This coating chamber's cathode and lid gives off pure copper at 20 kW and 20 to 100 °C, face down between vacuum and 2 bar water, until 6 mm has worn away; make 2,000 a year, 530 mm across and 25 mm thick. Counter-clockwise from one screw in face view, the cover behind has sixteen M5 cap screws with washers (515 mm circle, 4 kN each), g6 pins there (8 mm at 78.75°, 6 mm at 258.75°) and a water seal at 470–500 mm, while ten M5 × 7.5 wire inserts sit on 519 mm at 60° and 120° (±3.1°) and 210° and 330° (0, ±3.1°), the 0 ones taking power leads behind and the rest four lifting lugs in front. In front, a flat insulator carries the rim and seals on an AS568-388 O-ring, helium-tested from the rim, and a shield surrounds the 445 mm face with its 15° sides, nearing the flange at 472 mm.

Pressure, heat and purity all fall on one body, so it is one piece of OFHC copper, ordered at 99.9999%. The face stays annealed for even wear. The rim is forged cold, because 4 kN under a washer presses 73 MPa, more than annealed copper bears; then the body is turned and its holes are milled.

The flange is 12 mm thick, enough to sink the screw heads 0.5 mm clear of the insulator. A dovetail 4.1 mm deep keeps the O-ring in face down; twelve scallops vent it inward and two slots admit helium from the rim. A shallow groove at 472 mm clears the shield.

From 445 to 480 mm, the sidewall, its root and the shallow groove carry a turned scroll, 0.4 mm in pitch and 0.05 mm high; on smooth walls stray copper would not key and would flake off onto the work below. The dovetail and the back's seal land are turned to Ra 0.8 µm with circular lay, so that no tool mark leads across a seal. Where scallops and slots cut the lips, the ends are dressed by hand to a 0.2 mm radius, because left sharp they may nick the O-ring. The program notes these finishes but doesn't model them.

The back is relieved 0.2 mm outside 517 mm, so a bowing plate hardly pries the screws. One pin hole is round, the other a radial slot, which sets the way round and lets the copper grow.

Worn to 19 mm, the middle reaches about 64 MPa as a plain plate, and about its 70 MPa yield with the thin flange counted, so the wear limit must be kept.

CAD program (CadQuery, mm):

```python
"""Target."""

from math import cos, radians, sin, tan
import cadquery as cq

FLANGE_D = 530
FLANGE_T = 12
RIM_CHAMFER = 0.5
FACE_D = 445
THICKNESS = 25
WALL_ANGLE = 15  # the sidewall, from the axis
WALL_RADIUS = 2  # at the face and at the root
HEEL_D = 517  # the back bears on the cover only this far, so bowing hardly pries the bolts
HEEL_RELIEF = 0.2
TRAP_D = 472  # mean
TRAP_W = 8
TRAP_DEPTH = 2
TRAP_FLOOR_RADIUS = 1
TRAP_LIP_RADIUS = 0.4  # no sharp edge faces the shield
MATT_BAND = (FACE_D / 2, (TRAP_D + TRAP_W) / 2)  # radii; a turned scroll, cut but not modelled
SCROLL_PITCH = 0.4
SCROLL_HEIGHT = 0.05  # keys the deposit on sidewall, root and trap
SEAL_D = 495  # mean
SEAL_MOUTH = 4.45  # standard for this cord, to the sharp corners; keeps it in face down
SEAL_DEPTH = 4.1
SEAL_ANGLE = 66  # flank to floor
SEAL_LIP_RADIUS = 0.4
SEAL_FLOOR_RADIUS = 0.8
LAND_RELIEF = 0.3  # the inner land stays off the insulator, so the vents stay open
SEAL_RA = 0.8  # um, with circular lay, in the dovetail and on the back's seal land
VENT_COUNT = 12  # evenly spaced
VENT_CIRCLE = 490
VENT_D = 5
VENT_DEPTH = 2.6  # opens the corner under the squeezed ring, clear of the floor
VENT_LEAN = 45  # toward the axis
SLOT_ANGLES = (163, 343)
SLOT_W = 2.5
SLOT_DEPTH = VENT_DEPTH  # opens the outer corner likewise
LIP_END_RADIUS = 0.2  # dressed by hand where scallops and slots cut the lips; not modelled
BOLT_COUNT = 16
BOLT_CIRCLE = 515
BOLT_HOLE_D = 5.5  # ISO 273, medium
BOLT_SEAT_D = 10.5
BOLT_SEAT_DEPTH = 6.5
EXIT_CHAMFER = 0.5  # where bolt and lug holes leave the back
PIN_D = 8  # H7, on the bolt circle
PIN_MOUTH_D = 8.4  # edge break on the front
PIN_LEAD_D = 10  # lead-in on the back
KEY_W = 6  # H7; the lower hole narrows to a radial slot for a pin of this size
KEY_L = 7.6  # lets the copper grow 0.8 between the pins
RECESS_DEPTH = 3.5  # from the front to this slot, and to the lug threads
PIN_OFFSET = 180 / BOLT_COUNT  # midway between two bolts
PIN_ANGLES = (90 - PIN_OFFSET, 270 - PIN_OFFSET)
LUG_CIRCLE = 519
LUG_RECESS_D = 9
LUG_STEP = 3.1  # degrees
LUG_GROUPS = {60: (-1, 1), 120: (-1, 1), 210: (-1, 0, 1), 330: (-1, 0, 1)}  # middle: steps
LUG_ANGLES = [middle + k * LUG_STEP for middle, steps in LUG_GROUPS.items() for k in steps]
CONTACT_ANGLES = [middle for middle, steps in LUG_GROUPS.items() if 0 in steps]
CONTACT_D = 12  # spot face, level with the heel's relief
INSERT_D = 6.04  # the tapped thread EG M5


def on_circle(diameter, angles):
    """Points (x, y) on a circle about the axis."""
    return [(diameter / 2 * cos(radians(a)), diameter / 2 * sin(radians(a))) for a in angles]


def behind(points):
    """The same points on the back, in the coordinates of the YX plane."""
    return [(y, x) for x, y in points]


BOLTS = on_circle(BOLT_CIRCLE, [k * 360 / BOLT_COUNT for k in range(BOLT_COUNT)])
PINS = on_circle(BOLT_CIRCLE, PIN_ANGLES)
LUGS = on_circle(LUG_CIRCLE, LUG_ANGLES)
ROUND_PIN, KEY_PIN = PINS
CONTACTS = behind(on_circle(LUG_CIRCLE, CONTACT_ANGLES))


def corners(points):
    """Selector of the vertices at two given points."""
    first, second = [cq.selectors.NearestToPointSelector((r, z, 0)) for r, z in points]
    return first + second


def body_section():
    """Half section (r, z) of the flange and the raised face."""
    heel = [(HEEL_D / 2, 0), (HEEL_D / 2 + HEEL_RELIEF, HEEL_RELIEF)]
    rim = [(FLANGE_D / 2, HEEL_RELIEF), (FLANGE_D / 2, FLANGE_T)]
    root_r = FACE_D / 2 + (THICKNESS - FLANGE_T) * tan(radians(WALL_ANGLE))
    wall = [(root_r, FLANGE_T), (FACE_D / 2, THICKNESS)]
    return (
        cq.Sketch()
        .polygon([(0, 0), *heel, *rim, *wall, (0, THICKNESS), (0, 0)])
        .vertices(corners(rim)).chamfer(RIM_CHAMFER).reset()
        .vertices(corners(wall)).fillet(WALL_RADIUS).reset()
    )


def trap_section():
    """Section (r, z) of the trap groove, open above the flange."""
    inner, outer = (TRAP_D - TRAP_W) / 2, (TRAP_D + TRAP_W) / 2
    land_z, floor_z, above = FLANGE_T - LAND_RELIEF, FLANGE_T - TRAP_DEPTH, FLANGE_T + 1
    lips = [(inner, FLANGE_T), (outer, land_z)]
    floor = [(inner, floor_z), (outer, floor_z)]
    return (
        cq.Sketch()
        .polygon([(inner - 1, above), (inner - 1, FLANGE_T), lips[0], *floor, lips[1],
                  (outer + 1, land_z), (outer + 1, above), (inner - 1, above)])
        .vertices(corners(lips)).fillet(TRAP_LIP_RADIUS).reset()
        .vertices(corners(floor)).fillet(TRAP_FLOOR_RADIUS).reset()
    )


def seal_section():
    """Section (r, z) of the dovetail and the inner land's relief, open above the flange."""
    inner, outer = (SEAL_D - SEAL_MOUTH) / 2, (SEAL_D + SEAL_MOUTH) / 2
    flare = 1 / tan(radians(SEAL_ANGLE))
    land_z, floor_z, above = FLANGE_T - LAND_RELIEF, FLANGE_T - SEAL_DEPTH, FLANGE_T + 1
    lips = [(inner - LAND_RELIEF * flare, land_z), (outer, FLANGE_T)]
    floor = [(inner - SEAL_DEPTH * flare, floor_z), (outer + SEAL_DEPTH * flare, floor_z)]
    return (
        cq.Sketch()
        .polygon([(TRAP_D / 2, above), (TRAP_D / 2, land_z), lips[0], *floor, lips[1],
                  (outer + 1, FLANGE_T), (outer + 1, above), (TRAP_D / 2, above)])
        .vertices(corners(lips)).fillet(SEAL_LIP_RADIUS).reset()
        .vertices(corners(floor)).fillet(SEAL_FLOOR_RADIUS).reset()
    )


def turned(section):
    """A section (r, z) revolved about the axis."""
    return cq.Workplane("XZ").placeSketch(section).revolve(360, (0, 0), (0, 1))


def scallop():
    """A vent: the ball end of a leaning cutter, sunk below z = 0."""
    r = VENT_D / 2
    return (
        cq.Workplane("XZ")
        .moveTo(0, -r)
        .threePointArc((r * sin(radians(45)), -r * cos(radians(45))), (r, 0))
        .lineTo(r, VENT_D)
        .lineTo(0, VENT_D)
        .close()
        .revolve(360, (0, 0), (0, 1))
        .rotate((0, 0, 0), (0, 1, 0), -VENT_LEAN)
        .translate((0, 0, VENT_D / 2 - VENT_DEPTH))
    )


front = cq.Workplane("XY", origin=(0, 0, FLANGE_T))
back = cq.Workplane("YX")

target = turned(body_section()).cut(turned(trap_section())).cut(turned(seal_section()))

# bolt and lug holes
target = (
    target.copyWorkplane(front)
    .pushPoints(BOLTS).hole(BOLT_SEAT_D, BOLT_SEAT_DEPTH)
    .copyWorkplane(front)
    .pushPoints(LUGS).hole(LUG_RECESS_D, RECESS_DEPTH)
    .copyWorkplane(back)
    .pushPoints(behind(BOLTS)).cskHole(BOLT_HOLE_D, BOLT_HOLE_D + 2 * EXIT_CHAMFER, 90)
    .copyWorkplane(back)
    .pushPoints(behind(LUGS)).cskHole(INSERT_D, INSERT_D + 2 * EXIT_CHAMFER, 90)
)

# pin holes
key = (
    cq.Workplane("XY")
    .pushPoints([KEY_PIN])
    .slot2D(KEY_L, KEY_W, PIN_ANGLES[1])
    .extrude(FLANGE_T)
)
lead = cq.Solid.makeCone(PIN_LEAD_D / 2, 0, PIN_LEAD_D / 2)
leads = cq.Workplane("XY").pushPoints(PINS).eachpoint(lambda loc: lead.moved(loc), True)
target = (
    target.copyWorkplane(front)
    .pushPoints([ROUND_PIN]).cskHole(PIN_D, PIN_MOUTH_D, 90)
    .copyWorkplane(front)
    .pushPoints([KEY_PIN]).cskHole(PIN_D, PIN_MOUTH_D, 90, RECESS_DEPTH)
    .cut(key)
    .cut(leads)
)

# contact spot faces
target = target.copyWorkplane(back).pushPoints(CONTACTS).hole(CONTACT_D, HEEL_RELIEF)

# slots and vents
slot = (
    cq.Workplane("XY")
    .box((FLANGE_D - SEAL_D) / 2 + SLOT_W, SLOT_W, SLOT_DEPTH, centered=(False, True, False))
    .translate((SEAL_D / 2, 0, FLANGE_T - SLOT_DEPTH))
)
for angle in SLOT_ANGLES:
    target = target.cut(slot.rotate((0, 0, 0), (0, 0, 1), angle))

vent = scallop().translate((VENT_CIRCLE / 2, 0, FLANGE_T))
for k in range(VENT_COUNT):
    target = target.cut(vent.rotate((0, 0, 0), (0, 0, 1), k * 360 / VENT_COUNT))

result = target
```
